Two straps close over the front of the patient's shoe, and something has to anchor them to the plate beneath it. Measure forward from the ankle axis and up from the plate's underside.

At the straps the plate is 104 wide, 4.76 thick, and has square edges. Each strap is 1.5 mm webbing, 25 wide, rising beside the plate and leaning 22 degrees forward; its centreline passes 128 forward at 8 up. Rubber treads 3 thick are glued under the plate and leave a gap from 111 to 140 forward. Nothing may touch the floor there, and nothing hard may press on the shoe. At the ankle's peak torque each strap pulls with 360 N. It gets wet and dirty. 30 a year.

Webbing passed under the plate in one piece puts the pull round the plate's edges and not into a rivet beside the shoe. As drawn those edges are square, and with grit and 360 N on them they would chafe the webbing through. The plate's designer is therefore asked to round its upper and lower edges to 1.5 mm on both sides, from 105 to 145 forward, before the plate is anodised. No band may be fitted to a plate whose edges are still square. That radius is the webbing's own thickness, and the band turns up at the same radius inside. At 1.5 mm thick it lies between the 3 mm treads and stays 1.5 off the floor.

The straps lean but the band crosses square, so its shape is cut to suit. Under the plate it is 27 wide, which is 25 measured square to the leaning strap. Beyond the edges both ends turn up and slant forward at 22 degrees, in line with the straps. A strap sewn to a square end would pull on one edge only.

Each end gives a 30 mm lap for a box stitch. At 360 N the webbing carries 360 / (25 x 1.5) = 9.6 MPa. The band is cut hot, so the slanted edges are sealed and don't fray, and it is glued to the plate so that it can't creep sideways.

The part in build123d (millimetres):

```python
"""Forefoot band. x runs forward from the ankle axis, y across from the plate's middle, and z up from the band's own underside, 1.5 below the plate's."""

import math
from collections import namedtuple
from build123d import *

WEBBING_T, STRAP_W = 1.5, 25
SEAM_LAP = 30
BALL_HALF = 52
FootStrap = namedtuple("FootStrap", "x half rise radius")  # half: the plate's edge there
FOREFOOT = FootStrap(128, BALL_HALF, 68, 34)
STRAP_LEAN = 22
STRAP_FOOT = 8


def sin(a):
    return math.sin(math.radians(a))


def cos(a):
    return math.cos(math.radians(a))


def outline(corners):
    """A polygon whose corners are x, y and, where rounded, a radius."""
    with BuildSketch() as shape:
        turn = sum(a[0] * b[1] - b[0] * a[1] for a, b in zip(corners, corners[1:] + corners[:1]))
        Polygon(*[c[:2] for c in corners[::1 if turn > 0 else -1]], align=None)
        for x, y, radius in [c for c in corners if len(c) == 3]:
            fillet(shape.vertices().sort_by_distance((x, y, 0))[0], radius)
    return shape.sketch


def about_x(half):
    return half + [(x, -y, *r) for x, y, *r in reversed(half)]


Blank = namedtuple("Blank", "flat t flanges", defaults=[()])
Flange = namedtuple("Flange", "x y heading run width", defaults=[1000])


def k_factor(radius, t):
    return 0.38 if radius <= t else 0.43 if radius <= 3 * t else 0.5


def unrolled(run, t):
    return sum(math.radians(abs(m[1])) * (m[0] + k_factor(m[0], t) * t) if isinstance(m, tuple) else m for m in run)


def after(run, t):
    """Where the sheet's underside lies at the end of a run."""
    place = Location()
    for move in run:
        if isinstance(move, tuple):
            axis = move[0] + t if move[1] > 0 else -move[0]
            place = place * Pos(0, 0, axis) * Rot(0, -move[1], 0) * Pos(0, 0, -axis)
        else:
            place = place * Pos(move, 0, 0)
    return place


def bent(face, radius, angle, t):
    """A face of the blank that starts at x = 0, bent round a radius with its edges square to the sheet."""
    way, neutral = math.copysign(1, angle), radius + k_factor(radius, t) * t
    axis = radius + t if angle > 0 else -radius
    half = math.radians(abs(angle)) / 2

    def ray(wire):
        def spot(p, reach):
            return Vector(reach * math.tan(p.X / neutral - half), p.Y, -way * reach)

        def trace(edge, reach):
            a, b = edge @ 0, edge @ 1
            if edge.geom_type == GeomType.LINE and min(abs(a.X - b.X), abs(a.Y - b.Y)) < 1e-6:
                return Edge.make_line(spot(a, reach), spot(b, reach))
            return Edge.make_spline([spot(edge @ (k / 16), reach) for k in range(17)], parameters=list(range(17)))

        return Solid.make_loft([Wire([trace(e, reach) for e in wire.edges()]) for reach in (0.9 * radius * math.cos(half), radius + 2 * t)], ruled=True)

    box = face.bounding_box()
    across = Plane((0, box.min.Y - 1, 0), x_dir=(0, 0, way), z_dir=(0, 1, 0))
    tube = Solid.make_cylinder(radius + t, box.size.Y + 2, across) - Solid.make_cylinder(radius, box.size.Y + 2, across)
    piece = (tube & ray(face.outer_wire())).solids()[0]
    for hole in face.inner_wires():
        piece -= ray(hole)
    return Pos(0, 0, axis) * Rot(0, -angle / 2, 0) * piece


def band_span(strap):
    """Where a strap's band crosses under the plate."""
    middle, half = strap.x - (STRAP_FOOT - WEBBING_T) * sin(STRAP_LEAN) / cos(STRAP_LEAN), STRAP_W / 2 / cos(STRAP_LEAN)
    return middle - half, middle + half


def sole_band_blank(strap):
    """Passes under the plate and is sewn to both straps, so that the three close round shoe and plate with no rivet."""
    (back, front), turn = band_span(strap), (WEBBING_T, 90)
    root, top = strap.half + unrolled([turn], WEBBING_T), Vector(strap.x, STRAP_FOOT - WEBBING_T) + SEAM_LAP * Vector(sin(STRAP_LEAN), cos(STRAP_LEAN))
    ends = [top + way * STRAP_W / 2 * Vector(cos(STRAP_LEAN), -sin(STRAP_LEAN)) for way in (1, -1)]
    flat = outline(about_x([(front, root), *[(end.X, root + end.Y, 3) for end in ends], (back, root)]))
    return Blank(flat, WEBBING_T, [Flange(0, side * strap.half, side * 90, [turn, 2 * SEAM_LAP]) for side in (-1, 1)])


blank = sole_band_blank(FOREFOOT)

def zone(start, length, width):
    return start * Pos(length / 2, 0) * Face.make_rect(length, width)

pieces, rest = [], blank.flat
for flange in blank.flanges:
    flat = formed = Pos(flange.x, flange.y) * Rot(0, 0, flange.heading)
    rest = rest - zone(flat, 1000, flange.width)
    for move in flange.run:
        parts = math.ceil(abs(move[1]) / 120) if isinstance(move, tuple) else 1
        for step in [(move[0], move[1] / parts) if isinstance(move, tuple) else move] * parts:
            length = unrolled([step], blank.t)
            for face in (blank.flat & zone(flat, length, flange.width)).faces():
                face = flat.inverse() * face
                pieces.append(formed * (bent(face, *step, blank.t) if isinstance(step, tuple) else Solid.extrude(face, (0, 0, blank.t))))
            flat, formed = flat * Pos(length, 0), formed * after([step], blank.t)
with BuildPart() as sheet:
    add([Solid.extrude(face, (0, 0, blank.t)) for face in rest.faces()] + pieces)

result = sheet.part
```
